A single board joins twelve motor coils in star and links them to the power contacts, carrying 2.7 A continuously and 8.1 A at peak. From the shaft's axis, with y toward the power socket, it must receive 0.8 mm pins at 25.6 mm out and 3 mm to each side of every tooth (teeth at 15° and every 30° on), 1.2 mm locating pegs 25.4 mm out on each tooth, contact legs of 0.8 x 0.6 mm at (-4.8, 28.7), (-7.4, 32), (-10, 28.7) and (-12.6, 32), a 1.5 mm earth tail at (0, 24.4) and a 1.2 mm core pin at 28 mm, 75°. The pins rise 1.9 mm above its underside, an M3 screw runs at (16.3, 26.7), and resin later cast round it gets a 40 mm bore just above it; yearly need, 100,000.

Thirty joints at fixed places suit an etched and drilled board: FR4 stands the soldering and the resin, and no wire is routed by hand.

It is a ring, 56 mm outside and 41 mm inside, which keeps it outside the 40 mm bore, so that no thin skin of resin is left over it. At 1.2 mm thick it leaves 0.7 mm of each pin above it for solder. An ear reaches y 33.4 for the power contacts. Beside it a lower ear, to y 28.8, takes the core pin and stops at x 9.6, clear of the M3 screw.

The peg holes have 0.2 mm of play and the pin holes 0.3 mm, so the pegs locate the board and the pins aren't strained. The contact holes are 1.1 mm, just over the legs' 1 mm diagonal. Since the legs are staggered, neighbouring holes lie 4.2 mm apart and keep 3.1 mm of board between them.

CAD program (CadQuery, mm):

```python
"""Wiring board."""

import math
import cadquery as cq

TEETH = 12
FIRST_TOOTH = 15
CORE_FLAT = 28.8
CORE_PIN_OUT = 28
CORE_PIN_D = 1.2
TERMINAL_OUT = 25.6
TERMINAL_SIDE = 3
TERMINAL_D = 0.8
PEG_AT = 25.4
PEG_D = 1.2
WIRING_T = 1.2
WIRING_ID, WIRING_OD, EAR_SIDES, EAR_TOP, EAR_R = 41, 56, (-16, -3, 9.6), 33.4, 1.5
LEAD_PLAY, PEG_PLAY, CONTACT_HOLE = 0.3, 0.2, 1.1
EARTH_AT = (0, 24.4)
EARTH_TAIL = 1.5
POWER_X = -8.7
CONTACT_PITCH = 2.6
LEG_HIGH = 32
LEG_LOW = 28.7


def turned(point, angle):
    c, s = math.cos(math.radians(angle)), math.sin(math.radians(angle))
    return (point[0] * c - point[1] * s, point[0] * s + point[1] * c)


def circle_of(diameter, count, first=0):
    return [turned((diameter / 2, 0), first + 360 * k / count) for k in range(count)]


TOOTH_ANGLES = [FIRST_TOOTH + 360 * k / TEETH for k in range(TEETH)]
TOOTH_TERMINALS = [(TERMINAL_OUT, side * TERMINAL_SIDE) for side in (-1, 1)]  # start, finish
TERMINALS = [turned(place, angle) for angle in TOOTH_ANGLES for place in TOOTH_TERMINALS]
PEGS = circle_of(2 * PEG_AT, TEETH, FIRST_TOOTH)
CORE_PIN_AT = turned((CORE_PIN_OUT, 0), TOOTH_ANGLES[2])
CONTACTS = [(POWER_X + CONTACT_PITCH * (1.5 - k), (LEG_LOW, LEG_HIGH)[k % 2]) for k in range(4)]  # earth, U, V, W


def wiring_blank():
    """A ring, with an ear for the power socket and a lower one for the core's earth pin."""
    left, step, right = EAR_SIDES
    ear = (
        cq.Workplane("XY")
        .polyline([(left, 0), (right, 0), (right, CORE_FLAT), (step, CORE_FLAT), (step, EAR_TOP), (left, EAR_TOP)])
        .close()
        .extrude(WIRING_T)
        .edges("|Z")
        .filter(lambda e: e.Center().y > 1)
        .fillet(EAR_R)
    )
    return (
        cq.Workplane("XY")
        .circle(WIRING_OD / 2)
        .extrude(WIRING_T)
        .union(ear)
        .edges("|Z")
        .filter(lambda e: abs(math.hypot(e.Center().x, e.Center().y) - WIRING_OD / 2) < 1e-4 and e.Center().y > 1)
        .fillet(1)
        .cut(cq.Workplane("XY").circle(WIRING_ID / 2).extrude(WIRING_T))
    )


board = wiring_blank()
for diameter, places in (
    (TERMINAL_D + LEAD_PLAY, TERMINALS),
    (PEG_D + PEG_PLAY, PEGS),
    (CONTACT_HOLE, CONTACTS),
    (EARTH_TAIL + LEAD_PLAY, [EARTH_AT]),
    (CORE_PIN_D + LEAD_PLAY, [CORE_PIN_AT]),
):
    board = board.cut(cq.Workplane("XY").pushPoints(places).circle(diameter / 2).extrude(WIRING_T))

result = board
```
